A drone's GPS mast folds flat for transport. You are designing the foot it hinges in.

Take the hinge's centre as datum; the deck it is screwed to lies 18 mm below. Four M2.5 screws with 4.7 mm heads go through the deck on a 16 mm circle, 45 degrees off the hinge's axis. The mast's tongue is 3.9 mm thick and 8 mm wide, with a square heel 4 mm below the hinge that must find a stop when the mast is upright. It swings on a 2.5 x 8 mm dowel, which has to stay put in your part.

A threaded collar with a 9.1 mm bore slides down over the joint to lock it. It needs a seat 5 mm above the hinge, and its skirt reaches 1 mm below it.

Somebody's hand may knock the mast's top, 125 mm up, with 10 N. 200 a year, used outdoors.

Almost everything here is round, so I turn it from 7075 bar, then mill the slot and drill. It is anodised against weather.

The stem is 9 mm across to guide the collar's bore, and its flat top 5 mm above the hinge is the collar's seat. A 4 mm slot makes it a fork, with 0.1 mm of play for the tongue. The slot's floor lies 4 mm below the hinge, where the square heel lands and stops the mast upright. The dowel's hole is 2.48 mm, so it grips.

The knock bends the fork most at the slot's floor, where two prongs 2.5 mm thick remain: 10 N x 129 mm over about 25 mm³ is some 50 MPa, which 7075 bears easily.

The foot is 22 mm across and 2.5 mm thick. That carries the screw heads fully and leaves them about 1 mm clear of the stem.

The model, in CadQuery:

```python
"""Mast base."""

import cadquery as cq

DOWEL_PRESS = 0.02
CLEAR = {2: 2.2, 2.5: 2.7, 3: 3.2}
MAST_HINGE = 18
MAST_FOOT_D, MAST_FOOT_T, MAST_PCD = 22, 2.5, 16
MAST_FORK_D, MAST_FORK_TOP, MAST_SLOT, MAST_PIN_D = 9, 5, 4, 2.5
MAST_THREAD = 8

MAST_FOOT_Z = MAST_FOOT_T - MAST_HINGE

foot = (
    cq.Workplane("XY", origin=(0, 0, -MAST_HINGE))
    .circle(MAST_FOOT_D / 2)
    .extrude(MAST_FOOT_T)
)
fork = (
    cq.Workplane("XY", origin=(0, 0, MAST_FOOT_Z))
    .circle(MAST_FORK_D / 2)
    .extrude(MAST_FORK_TOP - MAST_FOOT_Z)
    .faces(">Z")
    .edges()
    .chamfer(0.3)
)
slot = cq.Workplane("XY", origin=(0, 0, -MAST_THREAD / 2)).box(
    MAST_SLOT, 2 * MAST_FORK_D, MAST_FORK_TOP + MAST_THREAD / 2, centered=(True, True, False)
)
pin = cq.Workplane("YZ").circle((MAST_PIN_D - DOWEL_PRESS) / 2).extrude(MAST_FORK_D / 2, both=True)
screws = (
    cq.Workplane("XY", origin=(0, 0, -MAST_HINGE))
    .polarArray(MAST_PCD / 2, 45, 360, 4)
    .circle(CLEAR[2.5] / 2)
    .extrude(MAST_FOOT_T)
)

result = foot.union(fork).cut(slot).cut(pin).cut(screws)
```
